- Carries a small servo motor in a milled housing and lets its toothed belt be tightened.
- Datum: the motor's axis and front face; y points to the driven pulley.
- Motor: 68 mm diameter, up to 540 g, with a 22 mm boss 2 mm high and four M4 threads on a 50 mm circle, two of them on the y axis.
- Housing: ledges level with the motor's face, with M4 threads at x = ±61, y = ±17 mm.
- Adjustment: 2 mm each way along y.
- The motor's pulley begins 3.5 mm above its face. The housing walls are 134 mm apart in x.
- Belt: 0.6 N·m at most, when a brake slips, on a 14.3 mm pitch radius. Count on 84 N at the shaft, with pretension.
- Two per camera head, 300 a year.

Only 3.5 mm separates the motor's face from its pulley, so this is a flat 3 mm plate, which leaves 0.5 mm under the pulley. The belt pulls with up to 0.6 / 0.0143 = 42 N, and even the doubled 84 N is light for a plate held at four corners.

All features are through cuts, so a laser makes the whole part from 5052-H32 sheet.

The belt is tightened by slots at the four housing screws. They are 4.5 mm wide with 4 mm between end centres, which gives the 2 mm each way. The motor's own holes stay round, and a 22.4 mm opening clears its boss.

The plate is 132 mm long, 1 mm short of each wall, and 52 mm wide. Around the motor it swells to a 64 mm disc, which leaves metal outside the two motor screws that lie on the y axis.

The model, in build123d:

```python
"""Motor plate."""

import math
from functools import cache
from build123d import *

CLEAR = {3: 3.4, 4: 4.5, 5: 5.5, 6: 6.6, 8: 9, 10: 11}


def ring_of(diameter, count, first=0):
    """Evenly spaced points on a bolt circle."""
    turns = [math.radians(first + 360 * k / count) for k in range(count)]
    return [(diameter / 2 * math.cos(a), diameter / 2 * math.sin(a)) for a in turns]


def both(points):
    """Points and their twins on the other side of x = 0."""
    return [(side * x, *rest) for x, *rest in points for side in (1, -1)]


MOTOR_BOSS = 22
MOTOR_PLATE, MOTOR_PLATE_T, BELT_TAKE_UP = (132, 52), 3, 4
MOTOR_HOLES = ring_of(50, 4)
MOTOR_PLATE_HOLES = both([(61, 17), (61, -17)])


@cache
def make_motor_plate():
    with BuildPart() as plate:
        with BuildSketch():
            RectangleRounded(*MOTOR_PLATE, 4)
            Circle(MOTOR_HOLES[0][0] + 7)
            Circle(MOTOR_BOSS / 2 + 0.2, mode=Mode.SUBTRACT)
            with Locations(*MOTOR_HOLES):
                Circle(CLEAR[4] / 2, mode=Mode.SUBTRACT)
            with Locations(*MOTOR_PLATE_HOLES):
                SlotCenterToCenter(BELT_TAKE_UP, CLEAR[4], rotation=90, mode=Mode.SUBTRACT)
        extrude(amount=MOTOR_PLATE_T)
    return plate.part


result = make_motor_plate()
```
